Where a drone's arm folds 85° down, two 5.4 mm power leads and a 2 mm signal pair cross the joint, and this part must hold them so that folding neither pulls on their plug nor pinches them. From the joint's face, on the arm's axis, it sits in a mouth 23.5 mm deep, of 27 mm radius, with a flat floor 10 mm below the axis and 6 mm corners, which opens behind into a 56 mm bore; the hinge lies 14 mm behind the face and 20 mm below the axis, a moving tail fills the middle 18 mm of the width, and a 6 mm cross pin passes 7.3 mm behind the face and 12.7 mm above the axis. The power leads lie one over the other, 14 mm to one side and centred 2 mm above the axis, with the pair beside them, and a 3.6 mm cable tie must fit; 240 a year.

The tail fills the middle of the mouth and the leads pass on one side of it, so the guide is a segment that fills that side from 9.3 mm off the axis outward. It has 0.2 mm of play for adhesive, and ends 0.5 mm behind the joint's face so that it never keeps the joint from closing.

A channel 7.2 mm wide and 11.8 mm high takes the stacked leads. Its floor is a saddle with ends rounded to 4.9 mm, over which the leads bend when the arm drops.

A finger 12 mm long reaches back beside the leads, 8.5 mm of it in the wide bore. The tie binds them to it, so a pull stops there and doesn't reach the plug. A 1 mm bead at its end keeps the tie on.

A 6.3 mm hole lets the cross pin through.

The shape has a curved outside, a saddle and a thin finger in one piece. At 240 a year I print it in PA12 powder and tumble it smooth for the leads.

CAD program (build123d, mm):

```python
"""Lead guide. The leads are tied to its finger, so that folding pulls nothing on their plug, and bend over its saddle, clear of the tail and of the faces of the fold.
x runs outward on the arm's axis, with the joint's face at x = 154; z is up, and the leads lie on the +y side."""

from build123d import *

bond = 0.2  # gap for adhesive, on each bonded face
root_d = 64
fold_face = 154
fold_pin_x = 140
fold_pin_z = -20
fold_range = 85
tongue_w = 18
tail_t = 9
mouth_r = 27
mouth_floor = -10
stop_lever = 32
stop_pin_d = 6
buffer_d = 10
lead_d = 5.4
bundle_y = 14
bundle_z = 2
guide_start = 134
tie_x = 125


def rod(d, start, end):
    start, end = Vector(start), Vector(end)
    return Solid.make_cylinder(d / 2, (end - start).length, Plane(start, z_dir=end - start))


stop_pin_x, _, stop_pin_z = (Pos(fold_pin_x, 0, fold_pin_z) * Rot(0, fold_range, 0) * Pos(-stop_lever, 0, (tail_t + buffer_d) / 2)).position  # centre of the cross pin, whose 10 mm rubber sleeve stops the folded arm's tail


def root_mouth(grow=0.0):
    """Outline of the mouth that the guide sits in, grown or shrunk."""
    with BuildSketch() as face:
        Circle(mouth_r + grow)
        split(bisect_by=Plane.XZ.offset(grow - mouth_floor), keep=Keep.BOTTOM)
        fillet(face.vertices().group_by(Axis.Y)[0], 6 + grow)
    return face.sketch


fork_y = tongue_w / 2


def bundle_face(grow=0.0):
    """What the tie takes in: the two power leads, one over the other, the signal pair and the guide's finger."""
    with BuildSketch() as face:
        with Locations((bundle_y + 2, bundle_z)):
            RectangleRounded(lead_d + 4 + 2 * grow, 2 * lead_d + 2 * grow, lead_d / 2 + grow)
    return face.sketch


end, near, far, room = fold_face - 0.5, bundle_y - 3.4, bundle_y + 3.8, lead_d + 0.5
with BuildPart() as guide:
    with BuildSketch(Plane.YZ.offset(guide_start)):
        add(root_mouth(-bond))
        split(bisect_by=Plane.YZ.offset(fork_y + 0.3), keep=Keep.TOP)
    extrude(amount=end - guide_start)
    with BuildSketch(Plane.XZ.offset(-near)):
        with Locations(((guide_start + end) / 2, bundle_z + room)):
            Rectangle(end - guide_start, 3 * room, align=(Align.CENTER, Align.MAX))
        with Locations(((guide_start + end) / 2, bundle_z - room)):
            RectangleRounded(end - guide_start, 2 * room, room - 1, align=(Align.CENTER, Align.MAX), mode=Mode.SUBTRACT)
    extrude(amount=near - far, mode=Mode.SUBTRACT)
    for grow, length in ((0, guide_start - tie_x + 3), (1, 1)):  # the finger, and a bead that keeps the tie on it
        with BuildSketch(Plane.YZ.offset(tie_x - 3)):
            add(bundle_face(grow))
            split(bisect_by=Plane.YZ.offset(far), keep=Keep.TOP)
        extrude(amount=length)
    add(rod(stop_pin_d + 0.3, (stop_pin_x, 0, stop_pin_z), (stop_pin_x, root_d, stop_pin_z)), mode=Mode.SUBTRACT)

result = guide.part
```
